Behind the service door of a drone dock, a 35 mm DIN rail carries the breakers, 0.6 kg in all. The bracket holds that rail up from the floor. All places are from the dock's centre on the ground, with the door toward -y.

The rail's back lies at y -220, its middle at z 223, and it is held by M4 screws at x 48 and 122. The floor's top is at z 61; M4 screws come up through it at x 42 and 84, y -236. An earth wire needs an M4 stud at x 112, z 114. A power supply stands behind, from y -187 on, and a service socket begins at x 151. Someone pushing a breaker may press with 100 N, and some docks ride on pickups. Yearly need: 3,000.

A push of 100 N at the rail, 160 mm above the foot, bends the bracket with 16 N m, and all of that goes through the fold at the floor. In 4 mm sheet that fold, 99 mm long, sees about 61 MPa. 5052 aluminium takes this, and also folds well.

The foot turns forward, 28 mm deep, since the floor screws lie in front of the rail and the supply stands behind. Pressed-in M4 nuts in foot and back plate mean that every screw can be driven from one side. Such a nut needs about 7 mm from its middle to the sheet's edge, or the edge bulges and grips it less. So the foot starts at x 35, 7 mm from the nut at x 42; a start at x 36 would be 1 mm too near.

Above the foot, both edges are folded back by 22 mm. They stiffen the tall plate against shaking, and end 11 mm short of the supply. Over these folds the bracket runs from x 25 to 145, clear of the socket. It is laser-cut and folded without tools of its own, and a 4 mm hole takes the earth stud.

The model, in OpenSCAD:

```openscad
// Switchgear bracket.

$fn = 96;

CLINCH_HOLE = 5.4;
STUD_D = 4;
FOOT_H = 58;
TRAY_T = 3;
FLOOR = FOOT_H + TRAY_T;
SWITCH_Z = 223;
DIN_Y = 220;  // EN 60715 rail 35 x 7.5 stands on this plane

BRACKET_X = [25, 145];
BRACKET_T = 4;
BRACKET_LIP = 22;
BRACKET_EARTH = [112, 114];
BRACKET_FEET = [42, 84];
DIN_SCREWS = [48, 122];

t = BRACKET_T;
left = BRACKET_X[0] + 2 * t;
right = BRACKET_X[1] - 2 * t;
low = FLOOR + 2 * t;
top = SWITCH_Z + 25;
eps = 0.01;

// A square bend of inside radius t; it turns from x to y, and reaches so far from the plate's outer face.
// Its root laps into the plate by t.
module flange(length, reach) {
    steps = $fn / 4;
    linear_extrude(length)
        polygon([
            [-t, t],
            [-t, 0],
            for (i = [0 : steps]) let (a = -90 + 90 * i / steps)
                [2 * t * cos(a), 2 * t + 2 * t * sin(a)],
            [2 * t, reach],
            [t, reach],
            for (i = [0 : steps]) let (a = -90 * i / steps)
                [t * cos(a), 2 * t + t * sin(a)]
        ]);
}

// A hole through the upright plate
module face_hole(x, z, d) {
    translate([x, -DIN_Y - eps, z])
        rotate([-90, 0, 0])
            cylinder(d = d, h = t + 2 * eps);
}

// Holds the rail behind the door
module bracket() {
    difference() {
        union() {
            translate([left, -DIN_Y, low])
                cube([right - left, t, top - low]);

            // starts 7 from the middle of its first nut
            translate([right - 3, t - DIN_Y, low])
                rotate([0, 90, 180])
                    flange(right - left - 5, 28);

            translate([left, -DIN_Y, low + 18])
                mirror([1, 0, 0])
                    flange(top - low - 18, BRACKET_LIP);
            translate([right, -DIN_Y, low + 18])
                flange(top - low - 18, BRACKET_LIP);
        }

        for (x = DIN_SCREWS)
            face_hole(x, SWITCH_Z, CLINCH_HOLE);
        for (x = BRACKET_FEET)
            translate([x, -DIN_Y - 16, FLOOR - eps])
                cylinder(d = CLINCH_HOLE, h = t + 2 * eps);
        face_hole(BRACKET_EARTH[0], BRACKET_EARTH[1], STUD_D);
    }
}

bracket();
```
